In an outrunner motor for a drone, this part joins the magnet ring to the shaft and gives the propeller its seat. Take the top of the shaft's collar as zero height: the shaft's seat is 5.03 mm thick, the propeller's 13.5 mm hub sits at +5.1 mm, the steel ring of 30.6 mm bore and 33.2 mm outside ends at -0.7 mm, its fourteen arc magnets of 18° end at -2.7 mm, the fixed coils reach -0.5 mm out to a radius of 12.6 mm, and their core, 28 mm across, ends at -2.7 mm. It passes 0.42 N m at the peak and turns at up to 22,700 rpm, the coils need cooling air, and 8,000 a year go into dusty outdoor service.

Runout matters most at this speed, so the shaft bore and the ring's spigot are turned true to each other. 7075-T6 is light and strong enough for thin spokes, and it doesn't short the magnets' flux as steel would.

The spigot is 30.63 mm, a 0.03 mm press in the ring, and a rim stops the ring at its height. Below it stand fourteen teeth, 1.8 mm wide and 2.5 mm high. They space the magnets evenly while the glue sets.

The underside is recessed to 1 mm above the coils. Six milled windows let air through and leave spokes 2 mm wide, 3.3 mm deep at the hub. At peak torque each spoke carries 420 / 14.2 / 6 = 4.9 N on a 6.6 mm lever, about 15 MPa. Window corners have a 1.6 mm radius. The 13 mm hub face takes the propeller's clamp straight down to the collar.

CAD program (CadQuery, mm):

```python
"""Bell cap. Heights are from the motor's seat on its arm; the top of the shaft's collar is at z = 21.7."""

from math import asin, cos, pi, sin
import cadquery as cq

BELL_D, RING_BORE, MOTOR_H = 33.2, 30.6, 26.8
STATOR_H = 12
STATOR_Z = 7
POLES = 14
TUBE_H = 20.5
PRESS_FIT = 0.03
LEAD_IN = 0.3
RING_Z = 5.5
RING_H = 15.5
SPIGOT_Z, RIM_Z = STATOR_Z + STATOR_H, RING_Z + RING_H
SPACER_W, SPACER_H = 1.8, 2.5  # teeth on the cap's spigot, one between each two magnets
SPACER_Z = SPIGOT_Z - SPACER_H
CAP_PROFILE = [(BELL_D / 2, 22.8), (15.6, 23.8), (7.5, 25.5), (6.5, 26)]
COLLAR_T = 1.2
CAP_HUB_D, CAP_BOSS_D, CAP_RECESS_D, CAP_RECESS_Z, CAP_BOSS_Z = 13, 9, 28.6, 22.2, TUBE_H + COLLAR_T
WINDOWS, WINDOW_IN, WINDOW_OUT, WINDOW_R, SPOKE_W = 6, 7.6, 14.2, 1.6, 2
SHAFT_D = 5


def bell_window():
    a_in, a_out = (pi / WINDOWS - asin(SPOKE_W / 2 / r) for r in (WINDOW_IN, WINDOW_OUT))
    x_in, y_in = WINDOW_IN * cos(a_in), WINDOW_IN * sin(a_in)
    x_out, y_out = WINDOW_OUT * cos(a_out), WINDOW_OUT * sin(a_out)
    return (
        cq.Workplane("XY", origin=(0, 0, CAP_RECESS_Z))
        .moveTo(x_in, -y_in)
        .lineTo(x_out, -y_out)
        .threePointArc((WINDOW_OUT, 0), (x_out, y_out))
        .lineTo(x_in, y_in)
        .threePointArc((WINDOW_IN, 0), (x_in, -y_in))
        .close()
        .extrude(MOTOR_H - CAP_RECESS_Z)
        .edges("|Z")
        .fillet(WINDOW_R)
    )


bore, spigot = SHAFT_D / 2, (RING_BORE + PRESS_FIT) / 2
cap = (
    cq.Workplane("XZ")
    .polyline([(bore, CAP_BOSS_Z + LEAD_IN), (bore + LEAD_IN, CAP_BOSS_Z), (CAP_BOSS_D / 2, CAP_BOSS_Z), (CAP_BOSS_D / 2, CAP_RECESS_Z), (CAP_RECESS_D / 2, CAP_RECESS_Z),
               (CAP_RECESS_D / 2, SPACER_Z), (spigot - LEAD_IN, SPACER_Z), (spigot - LEAD_IN, SPIGOT_Z + 0.1), (spigot, SPIGOT_Z + 0.1 + LEAD_IN), (spigot, RIM_Z), (BELL_D / 2, RIM_Z),
               *CAP_PROFILE, (CAP_HUB_D / 2, MOTOR_H), (bore + LEAD_IN, MOTOR_H), (bore, MOTOR_H - LEAD_IN)])
    .close()
    .revolve(360, (0, 0), (0, 1))
)

window = bell_window()
for k in range(WINDOWS):
    cap = cap.cut(window.rotate((0, 0, 0), (0, 0, 1), 360 / WINDOWS * k))

spacers = (
    cq.Workplane("XY", origin=(0, 0, SPACER_Z))
    .polarArray(spigot, 0, 360, POLES)
    .rect(2 * (BELL_D - CAP_RECESS_D), SPACER_W)
    .extrude(SPACER_H)
)
gaps = cq.Workplane("XY", origin=(0, 0, SPACER_Z)).circle(BELL_D / 2).extrude(SPACER_H).cut(spacers)

result = cap.cut(gaps)
```
